- Cross-piece of a ladder-shaped welding jig; four to a jig, 400 a year.
- Fits between two uprights of 40 × 40 mm square tube whose middles are 232 mm apart. It is welded to both, flush front and back.
- Rungs sit at 475 and 580 mm above and below the jig's middle.
- At the two outer rungs a screw clamp ties the jig to a frame. Its 22 mm pad presses on the middle of the rung's front face with about 5 kN.
- Hot spatter; the jig is clamped on and off often.

Flush faces call for the uprights' own 40 × 40 section, and the gap between them sets the length: 232 − 40 = 192 mm. Square-sawn ends weld straight onto the uprights, with no coping: the top and bottom walls meet the flat sides, and at the front and back the weld fills the groove that the uprights' 4 mm rounded corners leave.

The clamp decides the wall. Its pad bends the front face between the side walls. Taking a 50 mm strip of the face, 32 mm between the side walls, the bending is 5,000 × 32 / 8 = 20 N m, or about 150 MPa in a 4 mm wall. A 2 mm wall would see over 600 MPa and dent at the first tightening.

All four rungs are alike, although only the outer two are clamped. One cut length is simpler to saw and can't be mixed up at the welding bench. Mild steel welds readily, and the rung needs no holes.

The model, in build123d:

```python
"""Jig rung."""

import math
from collections import namedtuple
from functools import cache
from build123d import *

PITCH = {3: 0.5, 4: 0.7, 5: 0.8, 6: 1, 8: 1.25, 10: 1.5, 12: 1.75, 16: 2, 24: 3}
GLAND_PITCH = 1.5  # EN 60423
RING_GROOVE = {3: (4, 2.3), 4: (5, 3.1)}  # O-ring cord: width and depth of its groove; 23% squeeze, 80% full


def pitch_of(kind, size):
    return {"tapped": PITCH.get(size), "fine tapped": GLAND_PITCH}.get(kind)


def spun(profile):
    """A profile (radius, z) revolved about z."""
    with BuildPart() as solid:
        with BuildSketch(Plane.XZ):
            with BuildLine():
                Polyline(*profile, close=True)
            make_face()
        revolve(axis=Axis.Z)
    return solid.part


@cache
def cutter(kind, size, depth, above, lead):
    if kind in ("faced", "slotted"):
        with BuildPart() as room:
            with BuildSketch(Plane.XY.offset(-depth)):
                Rectangle(*size) if kind == "faced" else SlotOverall(max(size), min(size), rotation=90 * (size[1] > size[0]))
            extrude(amount=depth + above)
        return room.part
    if kind == "grooved":
        small, large = size[0] / 2, size[0] / 2 + RING_GROOVE[size[1]][0]
        return spun([(small, 0.1), (small, -depth), (large, -depth), (large, 0.1)])
    r, point = size / 2, math.tan(math.radians(31))
    mouth = [(r + lead, above + 0.1), (r + lead, 0), (r, -lead)] if lead else [(r, above + 0.1)]
    floor = [(0, -depth - r * point * (kind == "drilled"))]
    pitch = pitch_of(kind, size)
    if pitch or kind == "reamed":
        core, more = (r - pitch / 2, 3 * pitch) if pitch else (r - 0.125, 1)
        floor = [(core, -depth), (core, -depth - more), (0, -depth - more - core * point)]
    return spun([(0, above + 0.1), *mouth, (r, -depth), *floor])


def machine(cuts):
    """Takes the features off the part in hand."""
    for cut in cuts:
        add([p.location * cutter(cut.kind, *cut[2:]) for p in cut.planes], mode=Mode.SUBTRACT, clean=False)


Tube = namedtuple("Tube", "wide high wall length")  # along x, about its middle
JIG_RUNG = Tube(40, 40, 4, 192)
tube = JIG_RUNG
cuts = ()

with BuildPart() as piece:
    with BuildSketch(Plane.YZ):
        RectangleRounded(tube.wide, tube.high, 2 * tube.wall)
        RectangleRounded(tube.wide - 2 * tube.wall, tube.high - 2 * tube.wall, tube.wall, mode=Mode.SUBTRACT)
    extrude(amount=tube.length / 2, both=True)
    machine(cuts)

result = piece.part
```
